Design the front support of a battery tray in a small driverless vehicle; 100 a year.

- The tray carries a 37 kg battery, 520 mm wide. Its rear lies on a beam whose top is 12 mm above two girders. This part must hold the front at the same height.
- The girders are 12 mm thick steel plates on edge, with their middles 200 mm apart. They belong to a welded frame.
- Two countersunk M4 screws come down through the tray, 150 mm each side of the middle, on one line across the vehicle.
- A bulkhead stands 25 mm ahead of that line.
- Allow for half the battery's weight, and three times that over floor joints.

The height is given: 12 mm above the girders. Flat bar 12 mm thick gives it without machining, so the part is a sawn length of S235, 25 mm wide, welded across both girders.

The screws are 44 mm outside the girders, so the bar has to overhang. I make it 400 mm long, which supports the tray for 50 mm beyond each screw. If a quarter of the battery's weight bore on one end, three times over, that would be 272 N at 94 mm from the girder: 272 x 94 / (25 x 12² / 6) = 43 MPa.

The two M4 threads go right through the 12 mm, three diameters of thread. They are drilled and tapped after welding, so that weld shrinkage doesn't move them. At 25 mm wide the bar stays 12.5 mm clear of the bulkhead.

The part in CadQuery (millimetres):

```python
"""Battery rest. Across the girders, under the front of the battery."""

import cadquery as cq

BEAM_T = 12
BATTERY_SCREW_X = 150
REST = (400, 25)
SIDES = (1, -1)

result = (
    cq.Workplane("XY")
    .box(*REST, BEAM_T, centered=(True, True, False))
    .faces(">Z")
    .workplane(origin=(0, 0, BEAM_T))
    .pushPoints([(k * BATTERY_SCREW_X, 0) for k in SIDES])
    .hole(4)
)
```
